On the rear wall of an HO model tender a crew ladder climbs to the deck and on past it as a handhold. The wall is ABS, 22.5 mm high from floor to deck. Measured from the floor, it has two round 1.1 mm holes at 18.9 mm and two upright slots, 1.1 × 1.4 mm, at 4.1 mm; each pair is 4.6 mm apart. The floor runs on 4 mm behind the wall, and the ladder should not overhang it. A grab rail stands 3 mm outside the nearer holes. Expect knocks from fingers but no working load, and 50,000 ladders a year.

ABS matches the wall, so solvent cement can join them, and one moulding gives stiles, rungs and pegs together. The parting lies on the ladder's flat outer face. Everything else, pegs included, draws one way out of the core.

Stiles and rungs are 1.1 mm square. The stiles start 1.25 mm above the floor and end 3.25 mm above the deck, which gives the handhold. Six rungs at 3.7 mm pitch fill the height between.

Four feet, 1.6 mm square at the wall, hold the outer face 2.7 mm out, inside the 4 mm of floor. They sit midway between rungs. Each ends in a 1 mm peg, 1.2 mm long and chamfered. The upper pegs set the height in the round holes; the lower ones may shift in their slots, so a little shrinkage between the pairs does no harm.

CAD program (FreeCAD, mm):

```python
"""Ladder. Its feet bear on x = 0; the stiles rise on past the deck.
z = 0 lies midway between the upper and lower pegs, 11.5 mm above the floor."""

import math

import FreeCAD as App
import Part
from FreeCAD import Vector

DRAFT = 1
PEG_D = 1
PEG_L = 1.2
PEG_COLLAR = 1.6
LEAD_IN = 0.3
LADDER_OUT = 2.7
LADDER_H = 20.5
LADDER_HORNS = 4
BAR = 1.1
LADDER_W, LADDER_PEGS, RUNGS = 4.6, 14.8, 6


def square(side, x):
    s = side / 2
    return Part.makePolygon(
        [Vector(x, -s, -s), Vector(x, s, -s), Vector(x, s, s), Vector(x, -s, s), Vector(x, -s, -s)]
    )


stiles = [
    Part.makeBox(
        BAR, BAR, LADDER_H + LADDER_HORNS, Vector(LADDER_OUT - BAR, y - BAR / 2, -LADDER_H / 2)
    )
    for y in (-LADDER_W / 2, LADDER_W / 2)
]

rung_pitch = (LADDER_H - 2) / (RUNGS - 1)
rungs = [
    Part.makeBox(
        BAR,
        LADDER_W,
        BAR,
        Vector(LADDER_OUT - BAR, -LADDER_W / 2, (i - (RUNGS - 1) / 2) * rung_pitch - BAR / 2),
    )
    for i in range(RUNGS)
]

collar_end = PEG_COLLAR + 2 * LADDER_OUT * math.tan(math.radians(DRAFT))
collar = Part.makeLoft([square(PEG_COLLAR, 0), square(collar_end, LADDER_OUT)], True, True)

chamfer = LEAD_IN / 2
shank = PEG_L - chamfer
peg = Part.makeCylinder(PEG_D / 2, shank, Vector(0, 0, 0), Vector(-1, 0, 0))
tip = Part.makeCone(
    PEG_D / 2, PEG_D / 2 - chamfer, chamfer, Vector(-shank, 0, 0), Vector(-1, 0, 0)
)
foot = collar.fuse([peg, tip])

feet = [
    foot.translated(Vector(0, y, z))
    for y in (-LADDER_W / 2, LADDER_W / 2)
    for z in (-LADDER_PEGS / 2, LADDER_PEGS / 2)
]

result = stiles[0].multiFuse(stiles[1:] + rungs + feet).removeSplitter()
Part.show(result)
```
